An intake valve's disc floats on a stem, so that it can also act as a check valve. Design the end piece under the disc. It has two jobs: to seat the disc's light spring, and to pull the disc shut when the stem rises.

Take the stem's lower shoulder as datum:
- The stem is 11.94 mm across. Below the shoulder it ends in M8 × 1.25, 10 mm long, of which the first 2 mm are a relief 6.1 mm across.
- The disc has a 12 mm bore. With the valve shut, its underside is level with the shoulder.
- The spring is 17 mm outside, of 1 mm wire with 11 coils, 43 mm long when free, at 0.27 N/mm. It must still press the disc up with 3 N when the stem is 15 mm down.
- Worst pull: 11.5 bar on 1850 mm² of piston, or 2.1 kN.

It works in oily intake air and is screwed on at the bench. We need 800 a year.

The spring sets the length. For 3 N it must be compressed by 11 mm, to 32 mm, with the stem down; with the stem up it is 15 mm shorter. So the spring's seat lies 17 mm under the disc. The coils close up at 11 mm, so they never touch.

The piece is turned from brass bar: a sleeve 17 mm long above a low hexagon. The sleeve is 14.4 mm across. It guides the spring, which is 15 mm inside, and its upper rim reaches past the stem to carry the disc. Inside its 0.3 mm chamfer that rim bears 2130 / 36.5 = 58 MPa.

The hexagon is 19 mm across flats and 4 mm high. It supports the whole spring and takes a spanner.

The thread is 12 mm deep for a 10 mm stud, so the sleeve tightens against the stem's shoulder before the stud reaches the bottom. Nothing in the piece's shape stops it from unscrewing, and a loose head would drop into the compressor's rotors. Its thread is therefore set with anaerobic locker at the bench, with both threads free of oil. Once cured, the locker withstands the oily air, and against brass it cures without an activator. What is squeezed out at the shoulder is wiped off before the disc goes on, so that the disc still floats.

The model, in OpenSCAD:

```openscad
// Stem head. Seats the disc's spring, and lifts the disc onto its seat to unload.
// z points down from the spring's seat; the stem's shoulder lies at z = -17.

$fn = 96;
eps = 0.01;

M8 = [8, 1.25];
STEM_THREAD = 10;
STEM_HEAD_L = 17;
STEM_HEAD = [19, 4];

flats = STEM_HEAD[0];
high = STEM_HEAD[1];
stem_r = 7.2;
stem_chamfer = 0.3;
head_r = 10.8;
head_chamfer = 1;

function tap_drill(thread) =
    let (core = thread[0] - thread[1])
    core < 13 ? round(core * 10) / 10 : ceil(2 * core - 0.25) / 2;

function core_depth(thread, length) = ceil(length + 2 * thread[1]);

module hexagon(flats, start, end) {
    translate([0, 0, start])
        cylinder(r = flats / 2 / cos(30), h = end - start, $fn = 6);
}

// A thread that starts at z = 0 and runs toward +z, with its core hole running on past it.
module tapped_bore(thread, length) {
    translate([0, 0, -eps]) {
        cylinder(d = thread[0], h = length + eps);
        cylinder(d = tap_drill(thread), h = core_depth(thread, length) + eps);
    }
}

difference() {
    intersection() {
        rotate_extrude()
            polygon([
                [0, -STEM_HEAD_L],
                [stem_r - stem_chamfer, -STEM_HEAD_L],
                [stem_r, -STEM_HEAD_L + stem_chamfer],
                [stem_r, 0],
                [head_r, 0],
                [head_r, high - head_chamfer],
                [head_r - head_chamfer, high],
                [0, high]
            ]);
        hexagon(flats, -STEM_HEAD_L - eps, high + eps);
    }
    translate([0, 0, -STEM_HEAD_L])
        tapped_bore(M8, STEM_THREAD + 2);  // set on the stem with anaerobic locker
}
```
